Over the doorway of a kit greenhouse a level member runs from one sloping roof edge to the other. The door track hangs on its outside.

Positions are from its middle, on its centre line:
- The roof edges' inner sides cross at 880.5 mm left and right, leaning inward at 54° to the horizontal.
- Four M6 bolts at 300 and 800 mm, left and right, pass right through it and hold the track to its outer face.
- Plates to roof edges, door posts and a post above are bolted to the inner face at 0, 595 and 860 mm, with M6 hexagon heads, 10 mm across flats.
- 6 mm panes stand on it and reach up under it, their edges at least 6.5 mm from the centre line and their inner faces 20.2 mm outside its inner face.
- It carries 100 N of doors. Wind bends it inward with about 0.24 kNm at mid-span.
- 3,000 a year; outdoors.

Panes above and below, and bolts inside, call for a section that is the same on both edges. I use an extrusion in 6063-T6, 40 x 28 mm, with a 6.5 mm pane groove along the top and another along the bottom. A bolt slot, 10.4 mm wide, runs down the inner face, so the plates' bolts need no holes.

The track's bolts do. Four holes of 6.6 mm go through the outer skin and the slot's floor, and the shanks leave through the slot's opening, where the nuts pull on its 2 mm lips.

Wind gives 240 Nm / 1790 mm³, about 134 MPa at mid-span. At the inner holes moment and section are both smaller, and the stress is nearly the same. The yield is 170 MPa, and I haven't counted the help of the track.

The ends are sawn at 36° from square, parallel to the roof edges, on a centre length of 1761 mm.

CAD program (CadQuery, mm):

```python
"""Header. x runs up, y outward from its inner face, z along it from its middle."""

from math import radians, sin, tan
import cadquery as cq

EAVE = 1549
STEEP, SHALLOW = 54, 18  # pitches of the two roof slopes, which are equally long
FOLD = STEEP - SHALLOW  # eave, knee and ridge all turn by this angle
BAY = 595
HEAD_Z = 1927
BAR_W, BAR_D, WALL, LIP = 40, 28, 1.3, 2
SLOT = 10.4
SLOT_DEEP = 6.5
HOLE = 6.6
GROOVE = 6.5
SLOT_IN = 15
TRACK_BOLTS = (-800, -300, 300, 800)

HALF = BAR_W / 2
POST_X = 2 * BAY
HALF_W = POST_X + SLOT_IN
EAVE_Z = EAVE - BAR_D * tan(radians(FOLD / 2))
GLASS_Y = BAR_D - WALL - GROOVE  # inner face of the glazing
SEAT = SLOT / 2 + WALL  # bottom of a glazing groove from the centre line
SLOT_FLOOR = LIP + SLOT_DEEP


def roof_x(z, inset):
    """Half width between the lower slopes at height z, measured inset inside the frame."""
    return HALF_W - inset / sin(radians(STEEP)) - (z - EAVE_Z) / tan(radians(STEEP))


def bar(length):
    """Glazing bar: bolt slot inside, a panel groove to each side."""
    half_section = [
        (0, BAR_D),
        (HALF, BAR_D),
        (HALF, BAR_D - WALL),
        (SEAT, BAR_D - WALL),
        (SEAT, GLASS_Y),
        (HALF, GLASS_Y),
        (HALF, GLASS_Y - WALL),
        (SEAT, GLASS_Y - WALL),
        (SEAT, LIP),
        (HALF, LIP),
        (HALF, 0),
        (HOLE / 2, 0),
        (HOLE / 2, LIP),
        (SLOT / 2, LIP),
        (SLOT / 2, SLOT_FLOOR),
        (0, SLOT_FLOOR),
        (0, SLOT_FLOOR + WALL),
        (SLOT / 2, SLOT_FLOOR + WALL),
        (SLOT / 2, BAR_D - WALL),
        (0, BAR_D - WALL),
    ]
    return (
        cq.Workplane("XY")
        .polyline(half_section)
        .close()
        .extrude(length / 2 + BAR_W, both=True)
        .mirror("YZ", union=True)
    )


half_length = roof_x(HEAD_Z, SLOT_IN + HALF)
slant = BAR_W * tan(radians(90 - STEEP))

# side view of the bar with its ends mitred across x
mitred = (
    cq.Workplane("XZ")
    .polyline(
        [
            (-BAR_W, -half_length - slant),
            (BAR_W, -half_length + slant),
            (BAR_W, half_length - slant),
            (-BAR_W, half_length + slant),
        ]
    )
    .close()
    .extrude(BAR_W, both=True)
)

# track bolts, through the outer face and the slot floor
holes = (
    cq.Workplane("XZ", origin=(0, BAR_D + 0.5, 0))
    .pushPoints([(0, z) for z in TRACK_BOLTS])
    .circle(HOLE / 2)
    .extrude(BAR_D - SLOT_FLOOR + 1)
)

result = bar(2 * half_length).intersect(mitred).cut(holes)
```
